An ultrasonic ranger on the nose of a classroom robot needs a front plate that shields its circuit board from pupils' fingers while the parts stay visible. From a datum midway between two post ends, the posts stand at 14 mm to each side, with M3 threads 6 mm deep; two 16 mm round transducers stand 13.5 mm to each side and 20.3 mm above, and reach 7.7 mm forward of the post ends. The board behind spans 24.5 mm to each side, from 6.5 mm below the datum to 34 mm above, and its tallest other part stops 0.8 mm behind the post ends. The plate sees only light knocks indoors, and 1,000 are needed a year.

The plate has to be see-through and flat, so I cut it by laser from smoked acrylic. The part 0.8 mm behind the post ends leaves no room for a rib across the back.

At 3 mm thick, the plate lets the transducers stand 4.7 mm proud, so it does not shade their sound. An M3 × 8 screw passes through it and enters the post by 5 mm, 1 mm short of the bottom.

The outline matches the board at 49 × 40.5 mm, with 6 mm corners for pupils' hands. The transducer holes are 16.8 mm, which leaves 0.4 mm all round for soldering tolerance. The narrowest web is then 24.5 - 13.5 - 8.4 = 2.6 mm, beside each transducer. That is enough for a plate that carries nothing. The screw holes are 3.4 mm.

CAD program (build123d, mm):

```python
"""Faceplate."""

from build123d import *

SIDES = (1, -1)  # left, right
M3_CLEAR = 3.4
ACRYLIC = 3
FACE_W, FACE_H, FACE_R = 49, 40.5, 6
FACE_SCREWS = 28
FACE_BELOW = 6.5
EYES = 27
EYE_UP = 20.3
EYE_HOLE = 16.8


def outline(corners):
    """A face through corners (x, y) or (x, y, radius)."""
    with BuildSketch(mode=Mode.PRIVATE) as sketch:
        with BuildLine():
            Polyline([c[:2] for c in corners], close=True)
        make_face()
        for x, y, *radius in corners:
            if radius:
                fillet(sketch.vertices().sort_by_distance((x, y, 0))[0], radius[0])
    return sketch.sketch


def mirrored(points):
    return [(s * x, *rest) for s in SIDES for x, *rest in points]


def panel(corners, holes):
    """The plate's face, with its round holes (x, y, diameter)."""
    with BuildSketch(mode=Mode.PRIVATE) as sketch:
        add(outline(corners))
        for d in sorted({h[2] for h in holes}):
            with Locations([h[:2] for h in holes if h[2] == d]):
                Circle(d / 2, mode=Mode.SUBTRACT)
    return sketch.sketch


def rounded(x0, x1, y0, y1, radius):
    return [(x0, y0, radius), (x1, y0, radius), (x1, y1, radius), (x0, y1, radius)]


FACE_EDGE = rounded(-FACE_W / 2, FACE_W / 2, -FACE_BELOW, FACE_H - FACE_BELOW, FACE_R)
FACE_HOLES = mirrored([(FACE_SCREWS / 2, 0, M3_CLEAR), (EYES / 2, EYE_UP, EYE_HOLE)])

with BuildPart() as faceplate:
    extrude(panel(FACE_EDGE, FACE_HOLES), ACRYLIC)

result = faceplate.part
```
